A small robot claw has two fingers, of which only one is on the motor. Design the second, which the first drives by teeth. Datum: its pivot axis, x forward, y outward, claw partly open. An M3 screw is clamped in it at the pivot. The driving gear has module 0.7, 25 teeth to the circle, 20° pressure angle and teeth thinned by 0.1 mm; its centre is at y = -17.5 mm, with a tooth on the line of centres. From here the finger closes by 29°, where the jaws meet, and opens by 60°. The gripping face is centred on (49.3, 17.1), about 6 mm long, facing inward at 27.5° to x. A second jaw layer is bolted on with M3 screws at (28.4, 13.2) and (46.4, 19.3). If this finger alone jams, it takes the full 0.18 N m. We need 2,000 a year without tooling.

Teeth, arm and gripping face are all one outline, so a laser cuts the finger complete from 3 mm acrylic. Only the 3.1 mm pivot bore is reamed afterwards.

The swing of 89° is 6.2 tooth pitches. A sector of eleven teeth covers it, so the rest of the circle stays plain. The teeth are set half a pitch off the line of centres, to meet the other gear's tooth with a gap.

A jam puts 0.18/0.00875 = 21 N on one tooth. By Lewis, with a 1.0 mm thick tooth, that is nearly 40 MPa, about half of what acrylic bears briefly. This is the weakest place, so the tooth roots are rounded.

The neck leaves at 46° and bends forward after 18.3 mm, which keeps room between the fingers. It is 6 mm wide: 3.5 N on a lever of 44 mm over 18 mm³ gives 8.5 MPa. The face has four notches, 0.4 mm deep, for grip.

CAD program (CadQuery, mm):

```python
"""Idle finger."""

import math
import cadquery as cq

SHEET = 3
M3_HOLE = 3.3
PIVOT_BORE = 3.1
INSIDE_R = 0.5
MODULE, TEETH, PRESSURE_ANGLE, BACKLASH = 0.7, 25, 20, 0.2
SECTOR = (-6, 5)  # teeth ahead of and behind the line of centres
PIVOT_PITCH = MODULE * TEETH
ROOT_R = PIVOT_PITCH / 2 - 1.25 * MODULE
TOOTH_ROOT_R = 0.3 * MODULE
FINGER_W, NECK_L, NECK_ANGLE, SHANK_L = 6, 18.3, 46, 15.7
JAW_PITCH, JAW_ANGLE, JAW_W, BOSS_D = 19, 19, 4, 7
PAD_HEEL, PAD_TIP, PAD_TIP_W = (-1, -3.5), (5, -2.6), 1.2  # gripping face, from the outer jaw screw
PAD_NOTCHES, NOTCH_DEPTH = 4, 0.4


def polar(r, angle):
    return cq.Vector(r * math.cos(math.radians(angle)), r * math.sin(math.radians(angle)), 0)


KNEE = polar(NECK_L, NECK_ANGLE)
JAW_ROOT = KNEE + cq.Vector(SHANK_L, 0, 0)
JAW_SCREWS = [JAW_ROOT, JAW_ROOT + polar(JAW_PITCH, JAW_ANGLE)]


def corners(body, points):
    """The edges through the sheet at these points of the outline."""
    middles = [cq.Vector(p.x, p.y, SHEET / 2) for p in points]
    return body.edges("|Z").filter(lambda e: any((e.Center() - m).Length < 0.01 for m in middles))


def make_tooth():
    """One involute tooth on +x."""
    pitch_r = PIVOT_PITCH / 2
    base_r, tip_r = pitch_r * math.cos(math.radians(PRESSURE_ANGLE)), pitch_r + MODULE

    def involute(r):
        angle = math.acos(base_r / r)
        return math.tan(angle) - angle

    def flank(r):
        return math.degrees((math.pi * MODULE - BACKLASH) / 4 / pitch_r + involute(pitch_r) - involute(r))

    low = [polar(r, -flank(r)) for r in (base_r, pitch_r, tip_r)]
    high = [polar(r, flank(r)) for r in (base_r, pitch_r, tip_r)]
    return (
        cq.Workplane("XY")
        .moveTo(0, 0)
        .lineTo(low[0].x, low[0].y)
        .threePointArc((low[1].x, low[1].y), (low[2].x, low[2].y))
        .lineTo(high[2].x, high[2].y)
        .threePointArc((high[1].x, high[1].y), (high[0].x, high[0].y))
        .close()
        .extrude(SHEET)
    )


def make_jaw():
    """Two bosses on a bar; the outer one carries the notched gripping face, on -y."""
    end = cq.Vector(JAW_PITCH, 0, 0)
    heel, tip = end + cq.Vector(*PAD_HEEL, 0), end + cq.Vector(*PAD_TIP, 0)
    steps = 2 * PAD_NOTCHES
    face = [heel + (tip - heel) * (k / steps) + cq.Vector(0, NOTCH_DEPTH * (k % 2), 0) for k in range(steps + 1)]
    below = cq.Vector(0, -SHEET, 0)

    jaw = cq.Workplane("XY").center(JAW_PITCH / 2, 0).rect(JAW_PITCH, JAW_W).extrude(SHEET)
    jaw = jaw.union(cq.Workplane("XY").pushPoints([(0, 0), (JAW_PITCH, 0)]).circle(BOSS_D / 2).extrude(SHEET))
    reach = math.sqrt((BOSS_D / 2) ** 2 - (JAW_W / 2) ** 2)
    hollows = [cq.Vector(x, y, 0) for x in (reach, JAW_PITCH - reach) for y in (-JAW_W / 2, JAW_W / 2)]
    jaw = corners(jaw, hollows).fillet(INSIDE_R)

    jaw = jaw.cut(cq.Workplane("XY").polyline(face + [tip + below, heel + below]).close().extrude(SHEET))
    pad = face + [
        tip + cq.Vector(0, PAD_TIP_W, 0),
        end + polar(BOSS_D / 2, 35),
        end,
        end + polar(BOSS_D / 2, 235),
    ]
    return jaw.union(cq.Workplane("XY").polyline(pad).close().extrude(SHEET))


def make_finger(phase):
    """Gear sector, neck, shank and jaw. phase: teeth from the line of centres to the nearest tooth."""
    step = 360 / TEETH
    half_w = FINGER_W / 2

    # neck and shank, rounded on the outside of the knee
    side = polar(half_w, NECK_ANGLE + 90)
    bend = polar(half_w / math.cos(math.radians(NECK_ANGLE / 2)), NECK_ANGLE / 2 + 90)
    up = cq.Vector(0, half_w, 0)
    arm = (
        cq.Workplane("XY")
        .polyline([side, KNEE + bend, JAW_ROOT + up, JAW_ROOT - up, KNEE - bend, side * -1])
        .close()
        .extrude(SHEET)
    )
    arm = corners(arm, [KNEE + bend]).fillet(half_w)

    arm = arm.union(cq.Workplane("XY").circle(ROOT_R).extrude(SHEET))
    spread = math.degrees(math.asin(half_w / ROOT_R))
    arm = corners(
        arm, [KNEE - bend, polar(ROOT_R, NECK_ANGLE - spread), polar(ROOT_R, NECK_ANGLE + spread)]
    ).fillet(INSIDE_R)

    tooth = make_tooth()
    for k in range(*SECTOR):
        arm = arm.union(tooth.rotate((0, 0, 0), (0, 0, 1), -90 - (k + phase) * step))
    arm = (
        arm.edges("|Z")
        .filter(lambda e: e.Center().y < -0.1 and abs(math.hypot(e.Center().x, e.Center().y) - ROOT_R) < 0.001)
        .fillet(TOOTH_ROOT_R)
    )

    arm = arm.union(make_jaw().rotate((0, 0, 0), (0, 0, 1), JAW_ANGLE).translate(JAW_ROOT))
    back = cq.Vector(-math.sqrt((BOSS_D / 2) ** 2 - half_w**2), 0, 0)
    arm = corners(arm, [JAW_ROOT + back + up, JAW_ROOT + back - up]).fillet(INSIDE_R)
    return arm.cut(cq.Workplane("XY").pushPoints([(p.x, p.y) for p in JAW_SCREWS]).circle(M3_HOLE / 2).extrude(SHEET))


finger = make_finger(0.5)
finger = finger.cut(cq.Workplane("XY").circle(PIVOT_BORE / 2).extrude(SHEET))

result = finger
```
